Each hinge of a small robot arm turns on two short pins, fixed in a cross and running in bronze bushes in the link. Distances are from the cross's centre along the pin.

- Blind hole in the cross: 3.5 mm, from 18.55 in to 12.0, ending in a 118° drill point.
- Bush: bore 3.5 mm, from 18.6 to 20.8. The pin may not stand out beyond it.
- A 2 mm dowel crosses the hole at 14.7 and is there to lock the pin. It must not rattle.
- Load: 523 N across the pin, at the bush.
- The pin goes in from outside and must come out the same way, with nothing to grip but its end face.
- The fitter cannot see the dowel's hole once the pin is in.
- 64 a year.

The pin has to be a bearing, a lock and its own puller within 9 mm. It is turned from pre-hardened 42CrMo4 at 3.47 mm, which leaves 0.03 mm of play in the bush.

The tapered nose seats in the drill point and sets the depth, so the 2.2 mm cross hole, 5.9 mm from the outer end, meets the dowel. A slot in the end face runs parallel to that hole and shows the fitter how to turn the pin.

An M2 thread runs in from the end to the cross hole. A set screw in it clamps the dowel and takes up the hole's 0.2 mm of clearance. With both out, a longer M2 screw draws the pin.

The tightened set screw lifts the nose off its seat until the inner wall of the cross hole meets the dowel. A pin of the full 9 mm, with its cross hole 6.1 mm from the outer end, would then stand at 14.7 + 0.1 + 6.1 = 20.9, 0.1 mm beyond the bush. So the pin is 0.2 mm shorter at that end, 8.8 mm in all, and stops at 14.7 + 0.1 + 5.9 = 20.7.

The thread hollows the loaded section. There, 523 N at 1.15 mm on 3.65 mm³ gives about 165 MPa, which this steel carries easily.

The model, in FreeCAD:

```python
"""Pivot pin. Its outer end is z = 0. Pushed home and turned by its slot, it lines up with the dowel that locks it, and a set screw in its thread clamps that dowel.
With both out, an M2 screw draws it."""

import FreeCAD as App
import Part
from FreeCAD import Vector

CRANK = 14.7
CROSS_REACH = 18.55
PIVOT_D = 3.5
PIVOT_L = 8.8
PIVOT_INSET = 0.2  # the outer end starts so far inside the bush's, as the set screw draws the pin outward
PIVOT_NOSE = (2.6, 0.9)
PIVOT_SLOT = (0.8, 0.5)
PULL_THREAD = 6.1
LOCK_HOLE = 2.2
BUSH_L = 2.2
RUN = 0.03
BUSH_X = CROSS_REACH + 0.05

r = (PIVOT_D - RUN) / 2
nose = Part.makeCone(PIVOT_NOSE[0] / 2, r, PIVOT_NOSE[1], Vector(0, 0, -PIVOT_L))
shank = Part.makeCylinder(r, PIVOT_L - PIVOT_NOSE[1], Vector(0, 0, PIVOT_NOSE[1] - PIVOT_L))
pin = nose.fuse(shank).removeSplitter()

thread = Part.makeCylinder(2 / 2, PULL_THREAD, Vector(0, 0, -PULL_THREAD))
slot = Part.makeBox(PIVOT_D, *PIVOT_SLOT, Vector(-PIVOT_D / 2, -PIVOT_SLOT[0] / 2, -PIVOT_SLOT[1]))
lock_z = CRANK - BUSH_X - BUSH_L + PIVOT_INSET
lock = Part.makeCylinder(LOCK_HOLE / 2, PIVOT_D, Vector(-PIVOT_D / 2, 0, lock_z), Vector(1, 0, 0))
pin = pin.cut(thread).cut(slot).cut(lock).removeSplitter()

result = pin
Part.show(result)
```
